- One of two sloping sides of a V-shaped charcoal firebox. It also carries the grate, lets air in under the fire and keeps ash in.
- Datum: the V's root axis, which is the frames' pivot. s runs up the slope, which leans 35° outward; y is square to it, outward. Grill 630 mm long.
- End rails: inside faces at y = 9.5, clear from 5.3 mm in from each end. 3 mm rivets 15 and 24 mm from each end at s = 45 and 211, and one more at s = 193, 15 mm from one end.
- End walls: one hinges on this wall; the other hinges on the opposite wall and hooks on to this one at the far end. Each folds in flat against the wall it hinges on, its foot sweeping the root to 30 mm from its end of the grill. Their 1.52 mm lugs and keepers lie inside this wall, on the rivets at s = 45 and 211; those 24 mm in miss the rails.
- Grate: border of 5 mm wire, 607 × 292 mm overall, its underside 184 mm above the axis; top of the grill at 192 mm.
- Charcoal tray: rests on the slope 87 mm above the axis; its slots reach 38 mm from the middle.
- Two M5 handle posts, 81.5 mm either side of the middle, at s = 186.
- The opposite wall may open 1.2° past the working angle without touching.
- Load: 75 N on the upper edge. Hot fat, rain, fire.
- 40,000 a year; top edge within 153 mm of the grill's middle.

Most of the area only has to hold back heat and ash, so the wall is 0.76 mm 430 stainless and gets its stiffness from folded edges.

At the top, a ledge about 8 mm wide lies 8 mm below the rim and seats the grate's border; the step behind it keeps the grate from sliding. The rim then turns down 11 mm and ends in a hem, so its long cut edge is turned away from the hand. It runs 3 mm past the rails at each end.

Fifteen 15 mm vents, 35 mm apart at s = 75, give 2,650 mm² of air below the tray. Their lower edges are 46 mm from the middle, 8 mm outside the tray's slots, so ash drops on closed sheet. It slides into a gutter: the foot is turned up with a 10.5 mm lip, which also stiffens that edge. The lip stops 38 mm short of each end, 8 mm clear of the end walls as they fold. The gutter is open there, so hot fat and rain can run out and drip under the grill. The foot follows a plane 36.2° from the slope, to leave room for the overtravel.

A panel die forms the rim from its edge inward; the foot is bent on a brake.

The part in CadQuery (millimetres):

```python
"""Long wall, drawn with its slope upright: x runs along the root axis from the grill's middle, y is outward, and z is the brief's s.

A half is one frame with its long wall; this wall is the rear half's.
"""

from math import cos, radians, sin, tan
import cadquery as cq

LENGTH, WIDTH, HEIGHT = 630, 306, 360  # the length is over the rails
PIVOT_HEIGHT = 168
LEAN = 35  # of each half from the vertical
THIN, THICK = 0.76, 1.52  # sheet gauges, each bent to an inside radius of its thickness
SIN, COS = sin(radians(LEAN)), cos(radians(LEAN))
END, TOP = LENGTH / 2, HEIGHT - PIVOT_HEIGHT
RAIL = 22
OVERTRAVEL = 1.2  # degrees that the frames' stops let them open past the working angle, which the end walls set
WALL_OUT = RAIL / 2 - THICK
WALL_IN = WALL_OUT - THIN
ROOT_ANGLE = LEAN + OVERTRAVEL  # each wall ends on this plane through the pivot axis, so the frames' stops meet before the walls do
WALL_INSET, WALL_FOOT = 5.5, -WALL_IN / tan(radians(ROOT_ANGLE))
GUTTER_LIP, GUTTER_INSET, GUTTER_RELIEF = 10.5, 38, 1.2  # each foot is turned up, and the two lips close at their tips
RIM_LIP, RIM_OVERHANG = 11, 3
HEM = 4  # turned up inside the rim's lip
LEDGE_DROP, LEDGE_Y = 8, 147.5  # seat of the grate
VENTS, VENT_D, VENT_PITCH, VENT_STATION = 15, 15, 35, 75
RIVET_HOLE = 3.2
RIVET_INSETS, RIVET_STATIONS, THIRD_RIVET = (15, 24), (45, 211), 193  # the third is at the +x end only
POST_X = 81.5
POST_STATION = 186
POST_HOLE = 5.5
BORDER_Y = 143.5


def on_half(y, z):
    """A point given level with the floor, as (offset, station) on the rear half."""
    return y * COS - z * SIN, y * SIN + z * COS


def at_height(offset, z):
    """The point of a half with this offset that lies z above the pivot."""
    return offset, (z + offset * SIN) / COS


def folded(points, thickness):
    """Section of a bent sheet, from the corners of its middle line."""
    half, radius = thickness / 2, 1.5 * thickness
    points = [cq.Vector(*p) for p in points]
    steps = [(b - a).normalized() for a, b in zip(points, points[1:])]
    normals = [cq.Vector(-d.y, d.x) for d in steps]  # to the left of each flat

    def side(shift):
        """Ends of each bend's arc, on the face that lies this far to the left of the middle line."""
        arcs = []
        for corner, d, n0, n1 in zip(points[1:], steps, normals, normals[1:]):
            bend = radius if d.dot(n1) < 0 else -radius  # positive to the left
            centre = corner + (n0 + n1) * (bend / (1 + n0.dot(n1)))
            arcs.append((centre + n0 * (shift - bend), centre + n1 * (shift - bend)))
        return arcs

    first, last = normals[0] * half, normals[-1] * half
    start, end = points[0] + first, points[-1] + last
    section = cq.Workplane("YZ").moveTo(start.x, start.y)
    for a, b in side(half):
        section = section.lineTo(a.x, a.y).tangentArcPoint((b.x, b.y), relative=False)
    section = section.lineTo(end.x, end.y)
    end = points[-1] - last
    section = section.lineTo(end.x, end.y)
    for a, b in reversed(side(-half)):
        section = section.lineTo(b.x, b.y).tangentArcPoint((a.x, a.y), relative=False)
    start = points[0] - first
    return section.lineTo(start.x, start.y).close()


def curled(centre, rotation, radius, angle, leg, thickness):
    """Section of one bend about its centre. Before rotation it starts on +y, turns toward -x, and has a flat leg along +x."""
    turn = radians(rotation)
    plane = cq.Plane(origin=(0, *centre), xDir=(0, cos(turn), sin(turn)), normal=(1, 0, 0))
    outer = radius + thickness

    def on_bend(r, a):
        return -r * sin(radians(a)), r * cos(radians(a))

    return (
        cq.Workplane(plane)
        .moveTo(leg, radius)
        .lineTo(0, radius)
        .threePointArc(on_bend(radius, angle / 2), on_bend(radius, angle))
        .lineTo(*on_bend(outer, angle))
        .threePointArc(on_bend(outer, angle / 2), (0, outer))
        .lineTo(leg, outer)
        .close()
    )


half = THIN / 2
middle, riser, lip = WALL_IN + half, LEDGE_Y + half, WIDTH / 2 - half
ledge, rim = TOP - LEDGE_DROP - half, TOP - half
hem = (WIDTH / 2 - 2 * THIN, TOP - RIM_LIP + 2 * THIN)
rim_line = [on_half(riser, ledge), on_half(riser, rim), on_half(lip, rim), on_half(lip, hem[1])]
gutter = (2 * THIN - (WALL_IN - THIN) * cos(radians(ROOT_ANGLE))) / sin(radians(ROOT_ANGLE))  # the station at which the foot turns up

wall = folded([(middle, WALL_FOOT), at_height(middle, ledge), *rim_line], THIN).extrude(END + RIM_OVERHANG, both=True)
wall = wall.union(curled(on_half(*hem), LEAN + 90, THIN, 180, HEM, THIN).extrude(END + RIM_OVERHANG, both=True))

# only the rim runs on past the rails
wall = wall.cut(
    cq.Workplane("XY")
    .pushPoints([(-END, 0), (END, 0)])
    .box(2 * WALL_INSET, 2 * BORDER_Y, 2 * TOP)
    .rotate((0, 0, 0), (1, 0, 0), LEAN)
)

relief = (
    cq.Workplane("XZ")
    .moveTo(0, gutter - RAIL / 2)
    .rect(2 * (END - GUTTER_INSET + GUTTER_RELIEF), RAIL)
    .extrude(-RAIL / 2)
)
vents = (
    cq.Workplane("XZ", origin=(0, 0, VENT_STATION))
    .rarray(VENT_PITCH, 1, VENTS, 1)
    .circle(VENT_D / 2)
    .extrude(-RAIL / 2)
)
rivets = (
    cq.Workplane("XZ")
    .pushPoints([(k * (END - i), s) for k in (-1, 1) for i in RIVET_INSETS for s in RIVET_STATIONS]
                + [(END - RIVET_INSETS[0], THIRD_RIVET)])
    .circle(RIVET_HOLE / 2)
    .extrude(-RAIL / 2)
)
posts = (
    cq.Workplane("XZ")
    .pushPoints([(-POST_X, POST_STATION), (POST_X, POST_STATION)])
    .circle(POST_HOLE / 2)
    .extrude(-RAIL / 2)
)
wall = wall.cut(relief).cut(vents).cut(rivets).cut(posts)

# the lip stiffens the foot, and keeps ash in; fat can run out at the gutter's open ends
result = wall.union(
    curled((WALL_IN - THIN, gutter), 90 + ROOT_ANGLE, THIN, 180 - ROOT_ANGLE, GUTTER_LIP, THIN)
    .extrude(END - GUTTER_INSET, both=True)
)
```
